Each flank of our robot has a slot between the lower skirt and the upper rim. Design the coloured panel that closes its middle, 600 a year. Origin: the robot's centre on the floor, y outward.

The slot runs from z 104 to 165. The skirt's inner face is at y 308.1, free for bonding down to z 90 within x ±80. A wheel guard behind reaches y 305.8 within x ±83. The panel should cover x ±200 at least, stay within ±220, and turn in at its ends to y 275 or less, to hide what lies behind.

A safety scanner stands in the slot at x 458, y 261 and must look along the flank with as little hidden as possible. On the other flank it stands at the opposite end. People and carts brush against the panel.

Carts will knock it, so I choose polycarbonate, which bends where acrylic would crack. A 2 mm sheet just fits between the guard and the skirt's inner face. It is cut flat and bent hot over a form.

The scanner decides the shape. The panel must stand at y 308.1 in front of the guard, so it is flat out to x ±86. From the scanner to that corner the line of sight slopes by atan(47 / 372) = 7.2°. Beyond the corner the panel falls back by 7.5°, so the rest of it stays behind the line and hides nothing more. Both ends fall back alike, and one piece serves both flanks.

At x ±213 the ends turn inward on a 26 mm inside radius, to y 264.

The panel is 59.4 mm high, which leaves 0.8 mm to skirt and rim. A tab 160 mm wide reaches 14 mm down behind the skirt and is bonded there, so no screw shows.

CAD program (CadQuery, mm):

```python
"""Red panel, drawn on the right flank, where outward is -y; turned half round about z, it is the left one."""

import math
import cadquery as cq

BODY_W = 310
SLOT_Z = 104
RIM_Z = 165
SKIRT_T = 1.9
RED_L, RED_T, RED_R, RED_Y, RED_GAP = 213, 2, 28, 264, 0.8
RED_FLAT, RED_RAKE = 86, 7.5  # beyond the wheel guard the panel falls back, so that the scanners look along it
RED_TAB, RED_LAP = 80, 14  # bonded behind the skirt


def mirrored(half):
    """A whole outline from its half on the +x side."""
    return [*half, *((-x, y) for x, y in reversed(half))]


RED_OUT = BODY_W - SKIRT_T


def block(inset):
    """The solid block behind the panel's outer face, set in by a depth, with its bends rounded."""
    rake = math.radians(RED_RAKE)
    end, side = RED_L - inset, inset - RED_OUT
    flat = RED_FLAT + (RED_T / 2 - inset) * math.tan(rake / 2)  # the bend is measured on the middle line
    outline = mirrored([(end, -RED_Y), (end, side + (end - flat) * math.tan(rake)), (flat, side)])
    return (
        cq.Workplane("XY", origin=(0, 0, SLOT_Z + RED_GAP))
        .polyline(outline)
        .close()
        .extrude(RIM_Z - SLOT_Z - 2 * RED_GAP)
        .edges("|Z")
        .edges("not >Y")
        .fillet(RED_R - inset)
    )


tab = cq.Workplane("XY", origin=(0, RED_T / 2 - RED_OUT, SLOT_Z - RED_LAP)).box(
    2 * RED_TAB, RED_T, RED_LAP + RED_GAP, centered=(True, True, False)
)

panel = block(0).cut(block(RED_T)).union(tab)

result = panel
```
